We need the top platform of a small tracked robot. Owners mount their own controllers, batteries and experiments on it with M3 spacers, in patterns we can't predict.

Datum: the platform's centre, x forward, y left. It rests on four flat ledges, at x = ±23 to ±69 and from y = ±54 outward. M3 screws hold it to them at x = ±30 and ±60, y = ±62. The ledges also have free 3.8 mm holes at x = ±37.5 and ±53, y = ±59. A cable clip hangs from an M3 screw at (10, -62). Two leads with plugs 16 x 6 mm must come up near the middle. The tracks begin at y = ±79.

The payload is 30 N, at worst all at the centre. Use is indoors and dry, with frequent handling. We build 3,000 a year, and the robot is cheap.

Unknown boards call for a flat plate with many fixing points, and 3,000 a year doesn't pay for a stamping die. I laser cut it from 1.9 mm aluminium 5052-H32 and powder coat it against handling.

It measures 190 x 142 mm with 10 mm corner radii, which keeps it 8 mm clear of each track. Across the 108 mm between ledges, 30 N gives 810 N·mm. The centreline keeps 121 mm of metal after its openings, so stress is 810 / (121 x 1.9² / 6) = 11 MPa, or 33 MPa if only a third of that metal takes the load.

M3 holes are 3.4 mm, which leaves room for the coat. Sixty-three are free for the owner, eight of them over the ledges' own holes. Slots take spacings that no hole matches. A 20 x 40 mm window passes the plugs, and three 12 mm holes take other cables.

The part in CadQuery (millimetres):

```python
"""Deck."""

import cadquery as cq

SHEET = 1.9
DECK_L = 190
DECK_W = 142
DECK_R = 10
DECK_SCREWS_X, DECK_SCREW_Y, CLIP_X = (-60, -30, 30, 60), 62, 10
M3_HOLE = 3.4
END_SLOT_X, END_SLOT_L, END_SLOT_W = 86, 80, 4
CORNER_SLOT, CORNER_SLOT_L = (79, 54), 19
SHORT_SLOTS, SHORT_SLOT_L = ((0, 53.5), (-32, 30.5)), 20
CROSS_SLOT_X, CROSS_SLOT_L = 44.5, 30
CABLE_HOLES, CABLE_HOLE_D = ((-72, 0), (0, 40), (0, -40)), 12
WINDOW_X, WINDOW, WINDOW_NOTCH_D = -8, (20, 40), 4  # the leads' plugs come up through it
SMALL_WINDOW_X, SMALL_WINDOW, SMALL_WINDOW_HOLES, SMALL_WINDOW_HOLE_D = 71.5, (12, 23), 29, 2.4
POST_HOLES, POST_HOLE_D = ((44.5, 33.5), (68, 28.5)), 5
OVER_TAB_HOLES = ((37.5, 59), (53, 59))
CORNER_HOLES = ((30.5, 41), (60, 41), (37.5, 46), (53, 46), *OVER_TAB_HOLES, (86, 62))  # in all four quarters
PAIRED_HOLES = ((15, 37.5), (15, 21), (21, 19), (29, 22), (55, 23), (61, 21), (75, 37), (48.5, 18),
                (-34, 17), (-34, 10), (-34, 3.5), (-41, 10), (-26, 9), (-54, 7))  # left and right
MIDDLE_HOLES = (-59, -49, -41, -26)


def rounded_plate(length, width, radius):
    return (
        cq.Workplane("XY")
        .box(length, width, SHEET, centered=(True, True, False))
        .edges("|Z")
        .fillet(radius)
    )


deck = (
    rounded_plate(DECK_L, DECK_W, DECK_R)
    .cut(rounded_plate(*WINDOW, 1).translate((WINDOW_X, 0, 0)))
    .cut(rounded_plate(*SMALL_WINDOW, 1).translate((SMALL_WINDOW_X, 0, 0)))
    .faces(">Z")
    .workplane(origin=(0, 0, 0))
    .pushPoints([(x, s * DECK_SCREW_Y) for x in (*DECK_SCREWS_X, -CLIP_X, CLIP_X) for s in (-1, 1)])
    .hole(M3_HOLE)
    .pushPoints([(-END_SLOT_X, 0), (END_SLOT_X, 0)])
    .slot2D(END_SLOT_L, END_SLOT_W, 90)
    .cutBlind(-SHEET)
)

for s in (-1, 1):
    deck = (
        deck.pushPoints([(sx * CORNER_SLOT[0], s * sx * CORNER_SLOT[1]) for sx in (-1, 1)])
        .slot2D(CORNER_SLOT_L, M3_HOLE, -45 * s)
        .cutBlind(-SHEET)
    )

deck = (
    deck.pushPoints([(x, s * y) for x, y in SHORT_SLOTS for s in (-1, 1)])
    .slot2D(SHORT_SLOT_L, M3_HOLE)
    .cutBlind(-SHEET)
    .pushPoints([(CROSS_SLOT_X, 0)])
    .slot2D(CROSS_SLOT_L, M3_HOLE, 90)
    .cutBlind(-SHEET)
    .pushPoints(CABLE_HOLES)
    .hole(CABLE_HOLE_D)
    .pushPoints([(WINDOW_X, s * WINDOW[1] / 2) for s in (-1, 1)])
    .hole(WINDOW_NOTCH_D)
    .pushPoints([(SMALL_WINDOW_X, s * SMALL_WINDOW_HOLES / 2) for s in (-1, 1)])
    .hole(SMALL_WINDOW_HOLE_D)
    .pushPoints([(x, s * y) for x, y in POST_HOLES for s in (-1, 1)])
    .hole(POST_HOLE_D)
    .pushPoints([(sx * x, sy * y) for x, y in CORNER_HOLES for sx in (-1, 1) for sy in (-1, 1)]
                + [(x, s * y) for x, y in PAIRED_HOLES for s in (-1, 1)] + [(x, 0) for x in MIDDLE_HOLES])
    .hole(M3_HOLE)
)

result = deck
```
